Two of these, left and right, tie an upright deck to a rear panel and hold circuit boards in the dry bay between; 300 a year. Depth y is from the deck's rear face, x from the machine's middle, z from mid-height. The panel's front face is at y 313. Screws are M4, at x ±205, and come from outside the bay: through the deck at z ±144, through the panel at z ±100. A Ø4 dowel stands out of the deck at x ±205, z 0. Boards of 200 × 110 are held by M3 standoffs 10 long, with their backs at x ±208. Left: y 110, 198.5, 298 at z ±21 and ±119. Right: y 110, 209.5, 298 at z 21 and 119. The outer cover's inside is at x ±239. Bags hung on the deck can pull 170 N through an upper screw.

One part can serve both sides if it is symmetric about mid-height: turned over, the right frame becomes the left. So the web carries both board patterns, sixteen M3 clinch holes, and some stay empty.

It is 2 mm DC01, laser cut and bent into a channel 313 deep and 308 high, with 21 mm flanges against deck and panel. The standoffs are clinched flush with the web's outer face, at x 218, so their 10 mm bring the boards' backs to 208.

A 170 N pull acts 11 mm from the web. The screw is 10 mm from the flange's end; the other way the pull spreads at 45° from the nut's rim, over 15 mm. On these 25 mm it gives 1,870 / (25 × 2² / 6) = 112 MPa, four fifths of this steel's lowest yield strength of 140 MPa, so the flange holds.

M4 clinch nuts go into the flanges, because nobody can hold a loose nut there. A 4.2 mm hole drops over the dowel and sets the height before the screws go in. The web also has a 70 × 240 window near the deck. Zinc plating is enough in a dry bay.

The model, in FreeCAD:

```python
"""Side frame. The right one; turned over about y it is the left. z = 0 is its middle, and y = 314 is the deck's rear face."""

import FreeCAD as App
import Part
from FreeCAD import Vector

REAR = 632
SHEET = 2  # thickness; the sheet is bent at a radius of one thickness
RIM_T = 3
DECK_Y, DECK = 304, 10
PANEL_Y = REAR - RIM_T - SHEET
FRAME_X, FRAME_Z, FRAME_DOWEL = 218, (96, 404), (205, 250)
FRAME_SCREWS, PANEL_SCREWS = ([(FRAME_DOWEL[0], z) for z in heights] for heights in ((106, 394), (150, 350)))
BOARD_HOLES = [(x, y) for x in (-94, -5.5, 94) for y in (-49, 49)]
BOARD_Y = 518
BOARD_Z = (180, 320)
CLINCH_HOLE = {3: 4.2, 4: 5.4}


def block(x0, x1, y0, y1, z0, z1):
    return Part.makeBox(x1 - x0, y1 - y0, z1 - z0, Vector(x0, y0, z0))


def rod(d, start, end, at, along):
    """Cylinders along an axis; at holds their other two coordinates."""
    if along == "x":
        return [Part.makeCylinder(d / 2, end - start, Vector(start, u, v), Vector(1, 0, 0)) for u, v in at]
    return [Part.makeCylinder(d / 2, end - start, Vector(u, start, v), Vector(0, 1, 0)) for u, v in at]


def about(centre, pattern):
    """A pattern of points, set about a centre."""
    return [(centre[0] + x, centre[1] + y) for x, y in pattern]


def bend(box, radius):
    """Rounds the two edges along z on the +x side of a box centred on z = 0."""
    side = box.BoundBox.XMax
    edges = [e for e in box.Edges if abs(e.CenterOfMass.x - side) < 0.1 and abs(e.CenterOfMass.z) < 0.1]
    return box.makeFillet(radius, edges)


front, half, r = DECK_Y + DECK, (FRAME_Z[1] - FRAME_Z[0]) / 2, 2 * SHEET
middle = sum(FRAME_Z) / 2
standoffs = sorted({(BOARD_Y + side * u, z - middle + v) for z in BOARD_Z for side in (-1, 1) for u, v in BOARD_HOLES})

# The web and its two flanges, 21 high
outside = bend(block(FRAME_X - 21, FRAME_X, front, PANEL_Y, -half, half), r)
inside = bend(block(FRAME_X - 22, FRAME_X - SHEET, front + SHEET, PANEL_Y - SHEET, -half - 1, half + 1), r - SHEET)
part = outside.cut(inside)

holes = rod(CLINCH_HOLE[4], front, front + SHEET, about((0, -middle), FRAME_SCREWS), "y")
holes += rod(4.2, front, front + SHEET, about((0, -middle), [FRAME_DOWEL]), "y")
holes += rod(CLINCH_HOLE[4], PANEL_Y - SHEET, PANEL_Y, about((0, -middle), PANEL_SCREWS), "y")
holes += rod(CLINCH_HOLE[3], FRAME_X - SHEET, FRAME_X, standoffs, "x")

# Window, 70 x 240 with corners of radius 10
window = block(FRAME_X - SHEET, FRAME_X, front + 55 - 35, front + 55 + 35, -120, 120)
corners = [e for e in window.Edges if abs(e.CenterOfMass.x - (FRAME_X - SHEET / 2)) < 0.1]
window = window.makeFillet(10, corners)

result = part.cut(holes + [window])
Part.show(result)
```
